The tail of a toy robot is thrown by a crank between the two cheeks of a fork. This shaft carries the crank and the bevel wheel that drives it.

Datum is the fork's middle. Along the shaft sit the wheel's hub, from −9.9 to −5.1 mm, the crank, from −4.9 to +4.9, and a spacer bush, from +5.1 to +9.9. All three have cross-shaped holes, 5.9 mm over the tips and 2.36 mm across the arms, with crush ribs made for a cross of 5.8 and 2.3 mm. The cheeks are acetal, reach from 10.1 to 14.9 mm on both sides and have round 6.0 mm holes, in which the shaft turns at up to 72 rpm. It must not stand out past ±15 mm.

The peak torque is 0.37 N m, from wheel to crank. Pupils push the shaft in from the side by hand. We need 20,000 a year.

The torque decides the material. For a cross with 2.3 mm arms the torsion constant is about 9.3 × 2.3³ / 3 = 38 mm⁴, so 0.37 N m gives 370 × 2.3 / 38 = 22 MPa in shear. Acetal takes that for a stall. The cheeks are acetal too, and that pair wears faster than acetal on another material and can squeak. But at 72 rpm the tips rub at only π × 5.8 × 72 / 60 = 22 mm/s, so in a toy no separate bearing is needed. Steel would be stronger, but wheel and crank sit side by side, so the twisted length is short and plastic is stiff enough.

I keep one cross section from end to end. Every hub can then slide over the whole shaft, and the rounded tips, 5.8 mm across, run in the 6.0 mm holes. The length is 29.8 mm, which ends flush with the cheeks. A 0.5 mm chamfer at each end leads the tips into the holes. It does not reach the crush ribs, which sit in the holes' inner corners; the square ends of the arms' flanks press those back. Injection moulding gives the cross without machining.

CAD program (FreeCAD, mm):

```python
"""Tail axle. It runs along Z from 0.1 to 29.9; the fork's middle is at Z = 15."""

import FreeCAD as App
import Part
from FreeCAD import Vector

AXLE_D = 5.8
AXLE_ARM = 2.3


def cross_prism(start, end):
    """The section of the kit's cross axle, drawn out along Z."""
    along_x = Part.makeBox(2 * AXLE_D, AXLE_ARM, end - start, Vector(-AXLE_D, -AXLE_ARM / 2, start))
    along_y = Part.makeBox(AXLE_ARM, 2 * AXLE_D, end - start, Vector(-AXLE_ARM / 2, -AXLE_D, start))
    return along_x.fuse(along_y).removeSplitter()


def shaft(start, end):
    """A cross shaft along Z, with a lead-in at each end."""
    bar = Part.makeCylinder(AXLE_D / 2, end - start, Vector(0, 0, start))
    bar = bar.makeChamfer(0.5, [e for e in bar.Edges if isinstance(e.Curve, Part.Circle)])
    # Turn the seam into a gap between the arms
    bar = bar.rotated(Vector(0, 0, 0), Vector(0, 0, 1), 45)
    return bar.common(cross_prism(start, end)).removeSplitter()


length = 30

result = shaft(0.1, length - 0.1)
Part.show(result)
```
